A person drives a small truck by hand with a joystick on its cabinet. The joystick comes with a bare steel lever; design the handle for it.

- Lever: 10 mm in diameter, 18 long, hollow for a 4 mm lead. It stands square on a roof that slopes 15 degrees, above a 23 mm rubber cuff.
- A thumb switch must be held while driving. Its body is 16 in diameter and 22 deep; its rubber boot is 19 across. It faces left, and its lead leaves the body's side, 13 below the boot, and runs down through the lever.
- The lever tilts 12 degrees each way and also twists, so the hand needs a hold that turns it.
- A hand may push the head with 100 N.
- Used indoors with bare or gloved hands, and easy to see.
- 60 a year.

The handle must be curved outside and hollow inside, with a lead's way that bends. At 60 a year a mould is out, and milling can't reach the bend, so it is sintered from PA12 and dyed in a bright colour.

It starts 18 in diameter, square on the lever, then leans forward and swells to 35 at the head, whose end is centred 81 up. The forward lean gives the hand a lever for twisting. The head's end is rounded by 1.5, since a square rim would dig into the palm just where it presses. A 10.3 bore, 19 deep, takes the steel lever with room for glue.

The switch sits in a 16.2 pocket, 22.5 deep, in the left of the head, with a 20 mm recess round its boot. About 8 mm of wall remains behind it. An 8 mm passage curves from the pocket to the lever's bore, wide enough to thread the lead. The 4 mm lead stands out of the body's side, where a plain pocket would leave 0.1, and the switch couldn't go in with its lead on. So the pocket has a slot in its wall toward the neck, 5 wide and 8 deep, open to the left and running in to the passage. While the switch is pushed in and the lead drawn through, the lead turns down the slot on a radius of about 6. Some 6 mm of the slot lies beyond the boot's recess; glue fills it flush over the lead.

The neck just above the lever is the weak place. The bore still leans back 15 degrees there, while the neck has bent almost upright, so the 10.3 hole lies 1.8 off the middle of the 18 mm section and leaves 1.9 of wall at the back. That section's modulus is about 420 mm³. The head's middle is 56 above it and 30 ahead, so a push of 100 N forward and down has an arm of 64 and gives 6.4 N m, or 15 MPa, a third of sintered PA12's strength of 45 or so.

The model, in build123d:

```python
"""Grip. The origin is the middle of its foot, on the cuff; x points forward, the way the roof rises, and z is plumb, so the lever leans back 15 degrees."""

from build123d import *

UP = (0, 0, 1)
FORE = (1, 0, 0)
LEFT = (0, 1, 0)
ON_BASE = (Align.CENTER, Align.CENTER, Align.MIN)
HANGING = (Align.CENTER, Align.CENTER, Align.MAX)
LEAD_IN = 0.5
GLUE_GAP = 0.2
CAB_SLOPE = 15
GRIP_SPIGOT = (10, 18)
GRIP_BORE = 8
GRIP_BUTTON, GRIP_BOOT, GRIP_SEAT = (16, 22), (19, 9), (12, 13)  # the enabling switch under the thumb: body, boot, and its seat from the grip's end and middle
GRIP_SLOT = (5, 8, 13)  # for the switch's lead: width, depth from the pocket's wall, and the lead's place below the boot
GRIP_ROUND = 1.5  # on the head's rim, under the palm
GRIP_ROWS = [(0, 0, -CAB_SLOPE, 18), (-3, 18, -3, 18), (0, 40, 16, 18), (8, 57, 32, 21), (17, 67, 46, 27), (27, 74, 54, 35), (37, 81, 56, 35)]  # forward, up, lean, diameter


def at(origin, z_dir=UP, x_dir=None):
    """The place at origin whose z axis is z_dir."""
    return Location(Plane(origin, x_dir or (LEFT if abs(z_dir[0]) > 0.99 else FORE), z_dir))


GRIP_SECTIONS = [Pos(x, 0, z) * Rot(0, lean, 0) for x, z, lean, _ in GRIP_ROWS]
THUMB = GRIP_SECTIONS[-1] * at((0, GRIP_SEAT[1], -GRIP_SEAT[0]), LEFT)

with BuildPart() as grip:
    loft([Face(Wire.make_circle(row[3] / 2, Plane(place))) for place, row in zip(GRIP_SECTIONS, GRIP_ROWS)])
    fillet(grip.edges().group_by(Axis.Z)[-1], GRIP_ROUND)
    with Locations(GRIP_SECTIONS[0]):  # for the joystick's steel lever
        Cylinder(GRIP_SPIGOT[0] / 2 + 0.15, GRIP_SPIGOT[1] + 1, align=ON_BASE, mode=Mode.SUBTRACT)
    loft([Face(Wire.make_circle(GRIP_BORE / 2, Plane(place))) for place in (GRIP_SECTIONS[0] * Pos(0, 0, GRIP_SPIGOT[1]), *GRIP_SECTIONS[2:-1])], mode=Mode.SUBTRACT)  # the lead's way
    with Locations(THUMB):
        Cylinder((GRIP_BUTTON[0] + GLUE_GAP) / 2, GRIP_BUTTON[1] + LEAD_IN, align=HANGING, mode=Mode.SUBTRACT)
        Cylinder(GRIP_BOOT[0] / 2 + LEAD_IN, GRIP_BOOT[1], align=ON_BASE, mode=Mode.SUBTRACT)
    with Locations(THUMB * Pos(0, 0, -GRIP_SLOT[2])):  # lets the switch in with its lead on; y points to the neck
        Box(GRIP_SLOT[0], (GRIP_BUTTON[0] + GLUE_GAP) / 2 + GRIP_SLOT[1], GRIP_SLOT[2] + GRIP_BOOT[1], align=(Align.CENTER, Align.MIN, Align.MIN), mode=Mode.SUBTRACT)

result = grip.part
```
